Two panel controllers for temperature and humidity need a housing under the cooler, on the outside of a laboratory printer. Their 230 V terminals must be shut in and any metal earthed.

Datum: x = y = 0 on the cooler's flat underside, z up. That underside covers x = -136 to 104 and y = -84 to 216. It has M4 threads at x = ±60, y = 15. The printer's side panel is the plane x = 104; the leads leave it through a 25 mm hole at y = 50, z = -32.

Each controller snaps into a 71 x 29 mm cut-out in sheet of about 1.5 mm. Its bezel is 78 x 35 mm and its body is 60 mm deep. Operators read both from the front, the -y side. The earth needs a 4 mm stud. Quantity: 20 a year.

The cooler's underside can serve as the lid, so the box is an open pan, 190 x 150 x 61.5 mm. It is lasered and bent from 1.5 mm 5052, which takes the bends and suits the controllers' clips. It is tumbled because hands reach into it, then anodised with the earth point masked.

The two cut-outs stand 88 mm apart in the front wall, which leaves 10 mm between the bezels. The bodies end at y = -15, well ahead of the fixing screws at y = 15. Those screws pass through two 4.5 mm holes in the bottom. The 1.5 mm sheet alone would bow before they are tight, so each screw runs through a bought spacer tube, 8 mm across, 4.5 mm in the bore and 60 mm long (61.5 - 1.5), between the bottom and the cooler.

The right wall stands 9 mm from the printer's panel. Its 25 mm hole faces the one in the panel, so the leads cross only that short gap. The bare edge of the sheet could chafe them, so a bought nylon snap bushing, for a 25 mm hole in 1.5 mm sheet, lines the hole. It goes in before they are drawn through. A 4 mm hole in the bottom takes the earth stud.

The model, in CadQuery, is of the pan alone, without the bought spacer tubes and snap bushing:

```python
"""Control box. A pan that the cooler's underside closes; it shuts in the terminals of the two climate controllers."""

import cadquery as cq

CLEAR = {2.5: 2.9, 3: 3.4, 4: 4.5, 5: 5.5, 6: 6.6, 8: 9}
SHEET, BEND_R = 1.5, 1.5
BEND = SHEET + BEND_R
STUD_HOLE = 4
CONTROL_BOX = (190, 150, 61.5)
CONTROL_BOX_SCREWS, CONTROLLERS, CONTROLLER_CUT = [(-60, 15), (60, 15)], (-44, 44), (71, 29)
BOX_LEAD, LEAD_HOLE = (50, -32), 25
EARTH = {"control box": (0, 50)}  # masked from paint and anodising


def trough(length, width, height, axis, radius):
    """A block with its top at z = 0 and its two bottom edges along axis rounded."""
    return (
        cq.Workplane("XY")
        .box(length, width, height, centered=(True, True, False))
        .translate((0, 0, -height))
        .edges(f"|{axis} and <Z")
        .fillet(radius)
    )


w, d, h = CONTROL_BOX

# floor with the left and right flanges, then floor with the front and back flanges
sides = trough(w, d - 2 * BEND, h, "Y", BEND).cut(
    trough(w - 2 * SHEET, d - 2 * BEND, h - SHEET, "Y", BEND_R)
)
ends = trough(w - 2 * BEND, d, h, "X", BEND).cut(
    trough(w - 2 * BEND, d - 2 * SHEET, h - SHEET, "X", BEND_R)
)
part = sides.union(ends)

floor = cq.Workplane("XY", origin=(0, 0, -h))
part = part.cut(
    floor.pushPoints(CONTROL_BOX_SCREWS).circle(CLEAR[4] / 2).extrude(SHEET)
)  # a spacer tube 8 x 4.5 x 60 stands over each
part = part.cut(
    floor.pushPoints([EARTH["control box"]]).circle(STUD_HOLE / 2).extrude(SHEET)
)
part = part.cut(
    cq.Workplane("YZ", origin=(w / 2, 0, 0))
    .pushPoints([BOX_LEAD])
    .circle(LEAD_HOLE / 2)
    .extrude(-SHEET)
)  # lined with a nylon snap bushing
part = part.cut(
    cq.Workplane("XZ", origin=(0, -d / 2 + SHEET, 0))
    .pushPoints([(x, -h / 2 - 4) for x in CONTROLLERS])
    .rect(*CONTROLLER_CUT)
    .extrude(SHEET)
)

result = part
```
